- The lower tub of a hard case for a cornet.
- Datum: the case's parting plane; depths run down from it.
- An edge frame, 458 x 282 mm outside with 24 mm corners, grips the tub's top edge. Its slot runs from 3.7 to 13 mm deep and widens downward from 2.4 to 2.9 mm. The slot's outer side is upright, 1.4 mm in from the 458 x 282 mm outline; its inner side leans inward 3°.
- A foam cradle rests on the floor at 85 mm.
- 3 mm rivets, 8.5 mm deep: back wall at ±133 and ±167 mm from centre; right wall 49 mm behind centre.
- 3 mm rivets, 20 mm deep, front wall: handle at ±42 and ±78 mm; latches at ±135 and ±163 mm.
- Four 12 mm rubber feet underneath.
- Handle pull 100 N. Knocks, rain.
- 3,000 a year.

A large shallow tub at this volume suits vacuum forming, which needs only a one-sided mould. I use ABS because it forms easily and takes knocks.

The walls lean 3°, which frees the tub from its mould and matches the inner side of the frame's slot. The finished wall is 2 mm, leaving at least 0.4 mm in the slot for glue. Forming nearly doubles the sheet's area, so I start from 3.8 mm: 3.8 / 1.9 = 2 mm on average. The edge can come out thicker than that, and over 2.4 mm it won't enter the slot, so where needed it is milled on the inside to 2 mm, down to 14 mm depth, when the tub is trimmed. The lower edge has a 13 mm outside radius, since a sharp corner would stretch thin.

The top edge is trimmed at 4 mm depth, just below the closed end of the slot. The floor is 87 mm deep outside, so the cradle rests at 85 mm, and it stays flat where the feet go.

Thirteen 3.1 mm holes are drilled after trimming. The handle's four rivets share 100 N. A carried case hangs from its front wall, so they pull straight out: 25 N under a 5.3 mm head round a 3.1 mm hole is 25 / 14.5 = 1.7 MPa. The wall bends too: 50 N on each pair of rivets, 7 mm below the frame, is 350 N·mm; on the 36 mm of 2 mm wall between them that is 350 / 24 = 15 MPa. ABS yields at about 40 MPa.

The part in OpenSCAD (millimetres):

```openscad
/*
Base shell.
*/

$fn = 96;

CASE = [458, 282];
DRAFT = 3;
CORNER = 24;  // as tight as the frame's profile bends
BASE_DEPTH = 87;
SHELL = 2;
FRAME_LEG = 1.2;
FRAME_WEB = 3.7;
HINGE_X = 150;
HINGE_HOLES = [-17, 17];
FRAME_RIVET = 8.5;
LATCH_X = 149;
LATCH_RIVETS = [-14, 14];
HANDLE_X = 60;
HANDLE_RIVETS = [-18, 18];
PLATE_RIVET = 20;
STRAP_Y = 49;
RIVET_HOLE = 3.1;
EPS = 0.1;

// A drafted body between two depths below the rim; inset is measured at the rim.
module tray(inset, top, floor, edge) {
    steps = $fn / 4;
    radius = CORNER - inset;
    arc_x = radius - (floor - edge) * tan(DRAFT) - edge / cos(DRAFT);
    profile = concat(
        [[0, -top], [0, -floor]],
        [for (i = [0:steps])
            let (a = -90 + i * (90 - DRAFT) / steps)
            [arc_x + edge * cos(a), edge - floor + edge * sin(a)]],
        [[radius - top * tan(DRAFT), -top]]
    );

    hull()
        for (x = [-1, 1], y = [-1, 1])
            translate([x * (CASE[0] / 2 - CORNER), y * (CASE[1] / 2 - CORNER), 0])
                rotate_extrude()
                    polygon(profile);
}

// On a wall of a case half at the rim's height: y up the wall, z out of it. Bearing 0 is the front.
module wall(bearing) {
    reach = CASE[bearing % 180 == 0 ? 1 : 0] / 2;
    rotate([0, 0, bearing])
        translate([0, -reach, 0])
            rotate([90 + DRAFT, 0, 0])
                children();
}

module rivet_holes(points) {
    for (p = points)
        translate([p[0], p[1], 0])
            cylinder(h = 16, d = RIVET_HOLE, center = true);
}

module shell_body(wall = 0, top = FRAME_WEB + 0.3) {
    tray(FRAME_LEG + wall, top, BASE_DEPTH - wall, 13 - wall);
}

// On the frame's outside: the hinges' rivets, then the strap's.
hinge_rivets = [for (side = [-1, 1]) for (x = HINGE_HOLES) [side * HINGE_X + x, -FRAME_RIVET]];
strap_rivets = [[STRAP_Y, -FRAME_RIVET]];

plate_rivets = [
    for (plate = [[LATCH_X, LATCH_RIVETS], [HANDLE_X, HANDLE_RIVETS]])
        for (side = [-1, 1])
            for (x = plate[1])
                [side * plate[0] + x, -PLATE_RIVET]
];

difference() {
    shell_body();
    shell_body(SHELL, FRAME_WEB + 0.3 - EPS);
    wall(180) rivet_holes(hinge_rivets);
    wall(90) rivet_holes(strap_rivets);
    wall(0) rivet_holes(plate_rivets);
}
```
